Each side of a 1.7 kg indoor robot runs on an endless track round two wheels whose axles the user can set anywhere from 134 to 184 mm apart, 161 mm as delivered, with no tensioner. Measured from the wheels' axes and their middle plane, the rims are 55 mm in diameter and 30.4 mm wide between flanges of 60 mm, with a central groove 5.2 mm wide down to 47 mm. The track must pass 0.25 N m from the driving wheel at every setting, stay on while the robot turns on the spot, and keep the flanges off hard floors and carpet; 20,000 are needed a year.

Between the two extreme settings the path round the wheels changes by 2 × 50 = 100 mm. Without a tensioner the track itself has to stretch that far, so it is a plain loop of natural rubber, pressed and cured closed, with no cord.

Its free length of 397 mm leaves it 15% stretched at the shortest setting, where I estimate 9 N in each run. The rim can then pass at most 2 × 9 N × 27.5 mm = 0.5 N m, twice the need. That pull is to be tested, as is how much the rubber relaxes.

The band is corrugated: 40 ribs outside with hollows under them, so it bends and stretches without thick lumps. On the wheels at 161 mm the band is 2.5 mm thick and the ribs add 2.3, which puts them 2.1 mm above the flanges.

The model shows the track free, as it leaves the mould: 397 mm round along its middle line, with a band 2.6 mm thick, ribs 3.4 mm high and hollows 2.6 mm deep. On the wheels at 161 mm it is 509 mm round; moulded to that length it would be 112 mm too long and have no pull there. The mould is cut about 2% larger than the model for the rubber's shrinkage.

It is 30 mm wide, to fit between the flanges. Lugs 4.4 mm wide and 3.3 mm high run in the groove and keep it on in turns.

The model, in CadQuery:

```python
"""Tread."""

import math
import cadquery as cq

RIM_D = 55
TREAD_W, TREAD_RIBS = 30, 40
TREAD_SECTION = (2.5, 2.3, 1.6)  # on the wheels: band, height of a rib, depth of the hollow under it
TREAD_FREE_SPAN, TREAD_FREE_SECTION = 105, (2.6, 3.4, 2.6)  # as it leaves the mould
TREAD_SQUEEZE = 0.2  # it presses into the rims
CREST, VALLEY, HOLLOW_LEAN = 0.39, 0.27, 0.13  # flats, and how much narrower the hollow is than the rib, as parts of the pitch
LUG_W, LUG_H, LUG_BASE, LUG_TIP = 4.4, 3.3, 0.36, 0.17  # guide lugs inside; base and tip as parts of the pitch


def polar(at, radius, angle):
    return at[0] + radius * math.cos(math.radians(angle)), at[1] + radius * math.sin(math.radians(angle))


TREAD_IN = RIM_D / 2 - TREAD_SQUEEZE
TREAD_OUT = TREAD_IN + sum(TREAD_SECTION[:2])
TREAD_MID = (TREAD_IN + TREAD_OUT) / 2


def tread_length(span):
    return 2 * span + 2 * math.pi * TREAD_MID


def on_tread(span, s, radius):
    """The point s along the tread's middle line from the middle of the lower run, radius from the line between the axles."""
    length = tread_length(span)
    s = (s + span / 2) % length
    way, s = (1, s) if s < length / 2 else (-1, s - length / 2)
    x, y = polar((min(s, span) - span / 2, 0), radius, math.degrees(max(s - span, 0) / TREAD_MID) - 90)
    return way * x, way * y


def make_tread(span, section):
    """A corrugated band round two wheels that stand span apart, with a row of lugs that run in their grooves."""
    pitch, (band, rib, hollow) = tread_length(span) / TREAD_RIBS, section
    lug = ((-LUG_BASE / 2, 0.5), (-LUG_TIP / 2, -LUG_H), (LUG_TIP / 2, -LUG_H), (LUG_BASE / 2, 0.5))

    def corrugation(low, wave, lean):
        crest, valley = (CREST - lean) * pitch, (VALLEY + lean) * pitch
        steps = ((-crest / 2, wave), (crest / 2, wave), ((pitch - valley) / 2, 0), ((pitch + valley) / 2, 0))
        return [on_tread(span, k * pitch + s, low + rise) for k in range(TREAD_RIBS) for s, rise in steps]

    tread = (
        cq.Workplane("XY")
        .polyline(corrugation(TREAD_IN + band, rib, 0)).close()
        .polyline(corrugation(TREAD_IN, hollow, HOLLOW_LEAN)).close()
        .extrude(TREAD_W / 2, both=True)
    )
    lugs = cq.Workplane("XY")
    for k in range(TREAD_RIBS):
        lugs = lugs.polyline([on_tread(span, (k + 0.5 + s) * pitch, TREAD_IN + rise) for s, rise in lug[::-1]]).close()
    return tread.union(lugs.extrude(LUG_W / 2, both=True))


result = make_tread(TREAD_FREE_SPAN, TREAD_FREE_SECTION)
```
